Part: the large gear on the input of a robot's base reducer. A motor pinion drives it; the reducer then turns the whole arm.

- Pinion: module 2, 21 teeth, 20° pressure angle, teeth 18 mm wide, 100 mm from the wheel's axis.
- Datum: the reducer's input face. A spigot of 65.96 mm diameter stands 8 mm above it. Six M5 threads, 11 mm deep, lie on an 80 mm circle. The pinion's teeth reach from 1 mm below the datum to 17 mm above it.
- Room: a chamber 172 mm across, its roof 26 mm above the datum.
- Load: 38 N m at peak, in both directions, at up to 1,200 rpm, in oil.
- Cables pass up through the middle of the reducer, so the centre must stay open.

We need 1,200 a year.

A centre distance of 100 mm at module 2 makes 100 teeth in all, so this wheel has 79. It measures 162 mm over the tips and clears the 172 mm chamber by 5 mm all round.

The peak tooth force is 38 / 0.079 = 480 N. On a face 16 mm wide, the root stress is about 480 / (16 × 2 × 0.43) = 35 MPa. The pinion overlaps that width by 1 mm at each end, so small height errors cost no contact.

The blank is turned from 16MnCr5, drilled and hobbed, then case hardened for wear. Grinding the 66 mm bore afterwards removes the distortion where the wheel is centred. The bore has a lead-in at both ends and leaves the cable way open.

Six 5.5 mm holes take M5 screws. Their heads end 21 mm above the datum, 5 mm under the roof.

The model, in FreeCAD:

```python
"""A1 wheel."""

import math
import FreeCAD as App
import Part
from FreeCAD import Vector


def polar(radius, angle):
    return Vector(radius * math.cos(math.radians(angle)), radius * math.sin(math.radians(angle)), 0)


def bolt_circle(d, count):
    """Evenly spaced holes that straddle the centre line."""
    return [polar(d / 2, (k + 0.5) * 360 / count) for k in range(count)]


LEAD = 0.5  # lead-in chamfer
CLEAR = {3: 3.4, 4: 4.5, 5: 5.5, 6: 6.6, 8: 9, 10: 11}
A1_MODULE, A1_TEETH = 2, (21, 79)
BACKLASH = {A1_MODULE: 0.08}  # off each wheel's teeth
A1_WHEEL_W = 16
A1_WHEEL_BORE = 66
A1_WHEEL_SPOTS = bolt_circle(80, 6)


def turned(profile):
    """Revolves corners (diameter, height) about the Z axis."""
    points = [Vector(d / 2, 0, h) for d, h in profile]
    face = Part.Face(Part.makePolygon([*points, points[0]]))
    return face.revolve(Vector(0, 0, 0), Vector(0, 0, 1), 360)


def spur(module, teeth):
    """Involute teeth of 20 degrees, one of them on +x."""
    pitch, pressure = module * teeth / 2, math.radians(20)
    base, root, tip = pitch * math.cos(pressure), pitch - 1.25 * module, pitch + module
    radii = [root + (tip - root) * f for f in (0, 0.15, 0.4, 0.7, 1)]

    def half(r):
        roll = math.acos(base / r)
        return math.degrees((math.pi * module / 2 - BACKLASH[module]) / (2 * pitch) + math.tan(pressure) - pressure - math.tan(roll) + roll)

    def flank(points):
        curve = Part.BSplineCurve()
        curve.interpolate(points)
        return curve.toShape()

    edges, step = [], 360 / teeth
    for a in (k * step for k in range(teeth)):
        edges.append(flank([polar(r, a - half(r)) for r in radii]))
        edges.append(Part.Arc(*(polar(tip, a + side * half(tip)) for side in (-1, 0, 1))).toShape())
        edges.append(flank([polar(r, a + half(r)) for r in reversed(radii)]))
        edges.append(Part.Arc(*(polar(root, a + turn) for turn in (half(root), step / 2, step - half(root)))).toShape())
    return Part.Face(Part.Wire(edges))


def bore_profile(d, start, end):
    """A bore with a lead-in at both ends, from its end back to its start."""
    return [(d + 2 * LEAD, end), (d, end - LEAD), (d, start + LEAD), (d + 2 * LEAD, start)]


wheel = spur(A1_MODULE, A1_TEETH[1]).extrude(Vector(0, 0, A1_WHEEL_W))
bore = turned([(0, 0), (0, A1_WHEEL_W), *bore_profile(A1_WHEEL_BORE, 0, A1_WHEEL_W)])
holes = [Part.makeCylinder(CLEAR[5] / 2, A1_WHEEL_W + 2, spot - Vector(0, 0, 1)) for spot in A1_WHEEL_SPOTS]

result = wheel.cut([bore, *holes])
Part.show(result)
```
